The operator looks down on eight samples through this plate, the top of a hinged lid. 200 a year. x from the middle, y from the front, z from the bench.

- It lies at z 266 on two arms, x 155 to 200 at each side, which rise to z 276 behind y 212.5. Hand knobs with M5 studs hold it at x ±178.5, y 34 and 166, each on a washer 10 mm across and 1 mm thick.
- The lid turns about y 241, z 261 through 104 degrees. A housing with its top at z 276 begins at y 227.
- A plastic strip hangs under the front edge on M3 button-head screws at y 6, x 0 and ±140. It expands more than the plate.
- 100 N on the middle of the front edge.
- Warm solvent vapour below; a film covers the underside, but not edges and holes.

Screws 6 mm from the edge and a 100 N push rule out glass. I take 10 mm clear polycarbonate, routed. Over the 310 mm between the arms, if only the front 50 mm bears, the stress is (100 x 310/4)/(50 x 10²/6) = 9 MPa, far below its strength of about 60. A clear hard lacquer protects the edges and holes.

The plate is 400 mm wide and ends at y 212 over the arms. Between them a tongue reaches y 220. With the lid open, its upper edge has swung to 1.8 mm above the housing; at 225 it would hit.

The stud holes are 6 mm for M5. That 1 mm of play covers about 40 K of growth over the 357 mm between them. The washers are sunk 1 mm. The strip's outer screws run in slots 1.4 mm longer than wide, the middle one in a round hole, and all heads lie flush.

The part in build123d (millimetres):

```python
"""Lid plate. x and y are the brief's; z runs up from the plate's underside, which lies 266 above the bench."""

import math
from build123d import *

HALF_W = 200
TOP = 276
CORNER_R = 16
ARM_IN, ARM_Z, PLATE_REAR, PLATE_TONGUE = 155, (236, 266), 212, 220
KNOBS, KNOB_WASHER_T = [(s * 178.5, y) for y in (34, 166) for s in (-1, 1)], 1
STRIP_Y = 6
STRIP_SUNK = 1.7
STRIP_SCREW_X = (-140, 0, 140)
STRIP_SLOT = 1.4
UP = (0, 0, 1)
DOWN = (0, 0, -1)
ADD, CUT = Mode.ADD, Mode.SUBTRACT
FROM_BASE = (Align.CENTER, Align.CENTER, Align.MIN)
PLAN = Plane.XY


def outline(corners):
    """A sketch from its corners (u, v) or (u, v, radius)."""
    points, runs = [Vector(c[0], c[1]) for c in corners], []
    for k, (p, c) in enumerate(zip(points, corners)):
        back, on = (points[k - 1] - p).normalized(), (points[(k + 1) % len(points)] - p).normalized()
        r, half = c[2] if len(c) > 2 else 0, math.radians(back.get_angle(on)) / 2
        runs.append([p + back * (r / math.tan(half)), p + (back + on).normalized() * (r / math.sin(half) - r), p + on * (r / math.tan(half))] if r else [p])
    edges = []
    for run, after in zip(runs, runs[1:] + runs[:1]):
        edges += [Edge.make_three_point_arc(*run)] if len(run) == 3 else []
        edges += [Edge.make_line(run[-1], after[0])] if (after[0] - run[-1]).length > 1e-6 else []
    return Face(Wire(edges))


def prism(plane, sketch, span, mode=ADD):
    """Extrudes a sketch over a span of the remaining product axis."""
    way = Vector(*map(abs, plane.z_dir))
    extrude(Pos(way * min(span)) * (plane * sketch), abs(span[1] - span[0]), dir=way, mode=mode)


def pegs(points, way, d, length, mode=ADD):
    with Locations(*[Plane(p, z_dir=way) for p in points]):
        Cylinder(d / 2, length, align=FROM_BASE, mode=mode)


def holes(points, way, d, depth):
    pegs(points, way, d, depth, CUT)


def at_z(z, points):
    return [(x, y, z) for x, y in points]


def lid_plan():
    x = ARM_IN - 5
    return outline([(-HALF_W, 0, CORNER_R), (HALF_W, 0, CORNER_R), (HALF_W, PLATE_REAR, 1), (x, PLATE_REAR, 4.5), (x, PLATE_TONGUE, 2), (-x, PLATE_TONGUE, 2), (-x, PLATE_REAR, 4.5), (-HALF_W, PLATE_REAR, 1)])


t, screws = TOP - ARM_Z[1], [(u, STRIP_Y) for u in STRIP_SCREW_X]
with BuildPart() as part:
    prism(PLAN, lid_plan(), (0, t))
    holes(at_z(0, KNOBS), UP, 6, t)  # with room for the plate to grow when warm
    holes(at_z(t, KNOBS), DOWN, 11, KNOB_WASHER_T)  # a sunk washer spreads the knob's force
    for d, depth in ((3.4, t), (6.2, STRIP_SUNK)):
        with BuildSketch(PLAN.offset(t)):
            with Locations(screws[1]):
                Circle(d / 2)
            with Locations(*screws[::2]):
                SlotOverall(d + STRIP_SLOT, d)
        extrude(amount=-depth, mode=CUT)

result = part.part
```
